- Where a three-wire lead leaves a servo case, this part closes the gap, holds the lead and keeps it from kinking.
- Datum: middle of the case's underside, z up, lead toward +x, mm.
- End wall from x 18.85 to 20.35. Its notch is 5.6 wide, from z 7.8 to 10.6, and open below until the bottom cover closes it at z 7.8. That cover is a hollow tray: its end wall carries on downward between the same two faces, and its flat rim meets the notch.
- The cover's lip leaves a gap 7.8 wide round the notch.
- Lead: three round wires side by side, each 1.2 across.
- A mounting flange overhead reaches 6.8 beyond the wall; stay within that.
- Loads: hand tugs and bending of the lead. The air is damp and salty.
- It is threaded on the lead first, then pushed into the notch from below. 20,000 a year.

The part has to be squeezed, so it is soft: TPE, injection moulded.

A neck 5.6 mm wide fills the notch. It is 3.2 mm high in a notch of 2.8, so the cover presses it by 0.4 when the screws are tightened. That closes the gap and clamps the wires. Their slot is 3.6 mm wide but only 1.05 high, 0.15 less than the wire, which adds to the grip.

Collars of 7.4 x 4.8 mm, 1 thick, lie on both faces of the wall and take a tug either way. The neck passes through the gap in the cover's lip.

Outside, a boot 4.4 mm long tapers by 4 degrees a side, so it bends more easily toward its end and spreads the lead's bend. The part ends 5.4 mm from the wall, under the flange.

The mould parts through the wires' slot, which a side core forms.

CAD program (build123d, mm):

```python
"""Grommet."""

from build123d import *

CASE_L = 40.5
WALL = 1.5
LOWER_SEAM = 7.8
SWELL = 0.1  # by its draft the middle case is so much wider a side at its foot, and narrower at its head
WIRE_D = 1.2
NECK_W, NECK_H = 5.6, 2.8  # of the notch in the wall
NECK_SQUEEZE, WIRE_GRIP = 0.4, 0.15  # the bottom cover squeezes the grommet, and that grips the lead
GROMMET_Z = LOWER_SEAM + NECK_H / 2
COLLAR_W, COLLAR_H, COLLAR_T = 7.4, 4.8, 1
BOOT_W, BOOT_H, BOOT_L, BOOT_TAPER = 6.2, 3.8, 4.4, 4
WALL_OUT = CASE_L / 2 + SWELL
WALL_IN = WALL_OUT - WALL


def wire_slot(x):
    with BuildSketch(Plane.YZ.offset(x)) as sketch:
        with Locations((0, GROMMET_Z)):
            SlotOverall(3 * WIRE_D, WIRE_D - WIRE_GRIP)
    return sketch.sketch


start = WALL_IN - COLLAR_T
with BuildPart() as grommet:
    # A neck in the wall's notch between two collars
    with Locations(((WALL_IN + WALL_OUT) / 2, 0, GROMMET_Z)):
        Box(WALL, NECK_W, NECK_H + NECK_SQUEEZE)
    with BuildSketch(Plane.YZ.offset(start), Plane.YZ.offset(WALL_OUT)):
        with Locations((0, GROMMET_Z)):
            RectangleRounded(COLLAR_W, COLLAR_H, 0.6)
    extrude(amount=COLLAR_T)
    # Tapered boot
    with BuildSketch(Plane.YZ.offset(WALL_OUT + COLLAR_T)):
        with Locations((0, GROMMET_Z)):
            RectangleRounded(BOOT_W, BOOT_H, 1)
    extrude(amount=BOOT_L, taper=BOOT_TAPER)
    extrude(wire_slot(start), 2 * COLLAR_T + WALL + BOOT_L, mode=Mode.SUBTRACT)

result = grommet.part
```
